A small servo swings the thumb of a desktop robot hand through a link that moves in one plane. Measured from the thumb's pivot axis, the servo's parallel axis is 48.5 mm away; the thumb's arm has its pin at 16 mm radius and must swing from 39 to 119° off the line between the axes, plus 2° past the 39° end and 3° past the 119° end, to a stop at each, and the servo's horn has its pin at 12 mm and may turn 180°. Arm and horn have their undersides in one plane, each with a clamped brass sleeve below it, 3 mm in diameter and 4.5 mm long, for the link to turn on; the horn's hub is 7 mm in diameter, the servo's 11.6 mm collar ends 2.7 mm below the horn, and the servo stalls at 0.177 N·m. Indoor use, 100 a year.

The link's length decides how the servo's turn is used. With 47 mm between the eyes, 80° of arm takes 118° of horn, well inside 180°. The link's lever on the servo is then 5.6 mm at one end of the stroke and 6.3 mm at the other, so a stall within the stroke gives at most 0.177 / 0.00563 = 31 N. At the stop past the 119° end the lever is only 3.9 mm, and a stall there gives 0.177 / 0.00391 = 45 N.

It is PLA, printed flat and solid, so the layers lie along the pull. Both eyes are reamed to 3.1 mm for the sleeves. At 3.9 mm thick, the link has 0.3 mm free on either side of it.

Over the servo's collar there is only 2.7 mm, so the bar thins to 1.8 mm there. A rib beside it, which reaches 5.5 mm from the centre line, gives stiffness back. At the stop past the 39° end the hub's edge comes within 2.2 mm of the link's centre line, less than the bar's half width of 2.5 mm, so a scallop clears it.

About 9 mm² is left beside the horn's bore: 45 N makes 5 MPa.

The part in FreeCAD (millimetres):

```python
"""Thumb link. Origin on the arm's pin, on the face that lies under the arm and the horn."""

import FreeCAD as App
import Part
from FreeCAD import Vector

M3_BORE = 3.1
EDGE = 0.4
HORN_BALL_Z = (-2.7, 1.8)
SOCKET_EDGE = 0.3
PIN_GRIP = HORN_BALL_Z[1] - HORN_BALL_Z[0]
SWING_LINK_L, SWING_LINK_W, SWING_EYE_R = 47, 5, 3.2
SWING_PLAY = 0.3
SWING_LINK_T = PIN_GRIP - 2 * SWING_PLAY
SWING_RELIEF, SWING_RELIEF_T = [(28, 4), (33, -0.6), (51, -0.6), (51, 4)], 1.8  # thin where it passes over the servo's collar
SWING_RIB = [(8, 0), (30, -5.5), (43, -5.5), (48.5, -2.8), (47, 0)]  # and deep beside it
SWING_SCALLOP, SWING_SCALLOP_R = (36.5, 5.7), 4.2  # for the horn's hub
OVER = App.Rotation(Vector(1, 0, 0), 180)


def turned(side):
    """A solid of revolution from its half section, given as (radius, height)."""
    points = [Vector(r, 0, z) for r, z in side]
    face = Part.Face(Part.makePolygon(points + points[:1]))
    return face.revolve(Vector(0, 0, 0), Vector(0, 0, 1), 360)


def bore(d, length, lead_in=EDGE):
    """A through hole along z, about the origin, with both mouths chamfered."""
    r, end = d / 2, length / 2
    return turned([(0, -end), (r + lead_in, -end), (r, lead_in - end), (r, end - lead_in), (r + lead_in, end), (0, end)])


def blind_hole(d, depth, lead_in=EDGE):
    """Along +z, with a lead-in."""
    return turned([(0, 0), (d / 2 + lead_in, 0), (d / 2, lead_in), (d / 2, depth), (0, depth)])


def plate(outline, top):
    """A polygon as thick as the link, from the height top down."""
    points = [Vector(x, y, top) for x, y in outline]
    return Part.Face(Part.makePolygon(points + points[:1])).extrude(Vector(0, 0, -SWING_LINK_T))


eyes = [(0, 0), (SWING_LINK_L, 0)]
link = Part.makeBox(SWING_LINK_L, SWING_LINK_W, SWING_LINK_T, Vector(0, -SWING_LINK_W / 2, -SWING_LINK_T))
link = link.multiFuse(
    [plate(SWING_RIB, 0)]
    + [Part.makeCylinder(SWING_EYE_R, SWING_LINK_T, Vector(x, y, -SWING_LINK_T)) for x, y in eyes]
).removeSplitter()
link = link.cut(Part.makeCylinder(SWING_SCALLOP_R, SWING_LINK_T + 2, Vector(*SWING_SCALLOP, -SWING_LINK_T - 1)))
link = link.cut(plate(SWING_RELIEF, -SWING_RELIEF_T))
link = link.cut(bore(M3_BORE, SWING_LINK_T, SOCKET_EDGE).translated(Vector(*eyes[0], -SWING_LINK_T / 2)))
link = link.cut(
    blind_hole(M3_BORE, SWING_LINK_T, SOCKET_EDGE).transformed(App.Placement(Vector(*eyes[1], 0), OVER).toMatrix())
)

result = link
Part.show(result)
```
